Two parallel links, one on each side, keep the lifting half of a pallet truck upright as it rises 110 mm; that makes 600 a year. Each joins a fixed 20 mm pin to a moving one that starts 226 mm behind it and 152 mm below. The link swings about 25 degrees in every lift and carries up to 4 kN, pulling or pushing. On its way it goes through an opening in an 8 mm wall, 28 mm wide and reaching from 15 mm below the moving pin to 115 above, with the wall's near face 114 mm ahead of that pin. The pins' heads are 28 mm across. Nobody will get in there with a grease gun.

With pins 272.4 mm apart and a straight way between them, this can be a flat bar with round ends. I laser-cut it from 15 mm S355, 42 mm wide.

The thickness comes from the bearings. Without grease I want dry PTFE-lined bushes, 20 x 23 and 15 long, and 4 kN on 20 x 15 mm is only 13 MPa. The bars' holes are therefore 23 mm, laser-cut undersize, core-drilled to 22.7 mm and then reamed to H7 so that the bushes press in true and stay put; a drill alone would leave them too wide, and a reamer alone would follow the laser's tapered, hardened cut.

Beside each hole 9.5 mm of metal remains, and the net section of 19 x 15 mm carries 14 MPa. Strength would allow less, but the 42 mm eye also gives the pin's 28 mm head a full face to run against. In the wall's opening the link has 6.5 mm free on each side. It is powder coated before the bushes go in, with both holes plugged to keep the paint off their seats.

The part in CadQuery (millimetres):

```python
"""Upper link."""

import math
import cadquery as cq

UPPER_FIXED = (318, 822)
UPPER_MOVING = (92, 670)
UPPER_RUN = (UPPER_MOVING[0] - UPPER_FIXED[0], UPPER_MOVING[1] - UPPER_FIXED[1])
BUSH_D = 23
LINK_T = 15

result = (
    cq.Workplane("XZ")
    .pushPoints([(UPPER_RUN[0] / 2, UPPER_RUN[1] / 2)])
    .slot2D(math.hypot(*UPPER_RUN) + 42, 42, math.degrees(math.atan2(UPPER_RUN[1], UPPER_RUN[0])))
    .pushPoints([(0, 0), UPPER_RUN])
    .circle(BUSH_D / 2)
    .extrude(LINK_T / 2, both=True)
)
```
